Needed, fifteen a year: a roof for the belt pulley in the main joints of a surgical robot arm. A 3.4 mm bundle of wires rises through the pulley's centre, turns sideways over the roof and has to be tied down there, so that it never reaches belt or pulley. From the fixed cap below, the pulley, 27.7 mm across, ends at 11.85 mm, and other parts begin at 20 mm. From 4 mm behind the axis, away from the belt, they begin at 16 mm, and the room ends 17 mm behind it. The cap has two M2 threads on a 27 mm radius, 60° to each side of the direction in which the belt leaves. The wires come out through a bush that sits in an 8 mm hole on the axis, with a flange 10 mm across and 0.7 mm thick underneath.

Wires lie on top of this part, so it must cover the whole pulley: a disc of 32 mm, about 2 mm wider all round. I mill disc and legs from one piece of 6061-T6.

The threads lie on the belt's side, but 23.4 mm off its middle line. Legs of 5.5 mm there leave the belt free between them. A crossbar joins them to the disc. They are 13.05 mm long, so the bush's flange clears the pulley by 0.5 mm, and a roof of 1.2 mm ends at 14.25 mm, with room for wires and tie.

Two tabs, 4 mm wide, reach 22 mm from the axis, square to the belt. The bundle runs along one of them under a cable tie, and a 6 mm wide head at the tab's end keeps the tie from slipping off. The screw holes have 0.1 mm of play, to centre the bush.

CAD program (FreeCAD, mm):

```python
"""Cable guard. Roofs the pulley and holds the guide tube's end bush. The bus runs over it, and is tied to one of its tabs.
The cap's face, on which the legs stand, is at z = 47.4; x runs the way the belt leaves."""

import math
import FreeCAD as App
import Part
from FreeCAD import Vector

SPLINE_W, SPLINE_PCD, SPLINE_Z = 6.5, 54, 38.4
CAP_T = 2.5
TUBE = (5, 4.5)
BELT_W, BELT_Z, FLANGE_T = 6, 54.75, 1
END_BUSH_WALL, END_BUSH_FLANGE_T = 1.5, 0.7  # steadies a tube's head in the guard
GUARD_D, GUARD_T, GUARD_GAP = 32, 1.2, 0.5  # over the large pulleys
GUARD_LEG, GUARD_LEG_ANGLE, GUARD_TAB = 5.5, 60, (4, 22)
GUARD_PLAY = 0.1  # round the screws that centre the guards
TIE = (2.5, 1)

spline_top = SPLINE_Z + SPLINE_W
cap_top = spline_top + CAP_T
pulley_face = BELT_W + 1
pulley_top = BELT_Z + pulley_face / 2 + FLANGE_T
bush_d = TUBE[0] + 2 * END_BUSH_WALL
bush_z = pulley_top + GUARD_GAP
guard_under = bush_z + END_BUSH_FLANGE_T
guard_top = guard_under + GUARD_T

x = SPLINE_PCD / 2 * math.cos(math.radians(GUARD_LEG_ANGLE))
y = SPLINE_PCD / 2 * math.sin(math.radians(GUARD_LEG_ANGLE))
GUARD_LEGS = [(x, y), (x, -y)]
width, reach = GUARD_TAB


def plate_box(width, depth, v=0):
    return Part.makeBox(width, depth, GUARD_T, Vector(-width / 2, v - depth / 2, guard_under))


disc = Part.makeCylinder(GUARD_D / 2, GUARD_T, Vector(0, 0, guard_under))

r = GUARD_LEG / 2
p1 = Vector(x + r, -y, guard_under)
p2 = Vector(x + r, y, guard_under)
p3 = Vector(x - r, y, guard_under)
p4 = Vector(x - r, -y, guard_under)
slot_wire = Part.Wire([
    Part.LineSegment(p1, p2).toShape(),
    Part.Arc(p2, Vector(x, y + r, guard_under), p3).toShape(),
    Part.LineSegment(p3, p4).toShape(),
    Part.Arc(p4, Vector(x, -y - r, guard_under), p1).toShape(),
])
slot = Part.Face(slot_wire).extrude(Vector(0, 0, GUARD_T))

tabs = plate_box(width, 2 * reach)
tie_ends = [plate_box(width + 2 * TIE[1], 2, v) for v in (reach - 1, 1 - reach)]  # keep the tie on

guard = disc.multiFuse([slot, tabs] + tie_ends).removeSplitter()
guard = guard.cut(Part.makeCylinder(bush_d / 2, GUARD_T, Vector(0, 0, guard_under)))

legs = [Part.makeCylinder(GUARD_LEG / 2, guard_under - cap_top, Vector(u, v, cap_top)) for u, v in GUARD_LEGS]
guard = guard.multiFuse(legs)

for u, v in GUARD_LEGS:
    guard = guard.cut(Part.makeCylinder((2 + GUARD_PLAY) / 2, guard_top - cap_top, Vector(u, v, cap_top)))

result = guard
Part.show(result)
```
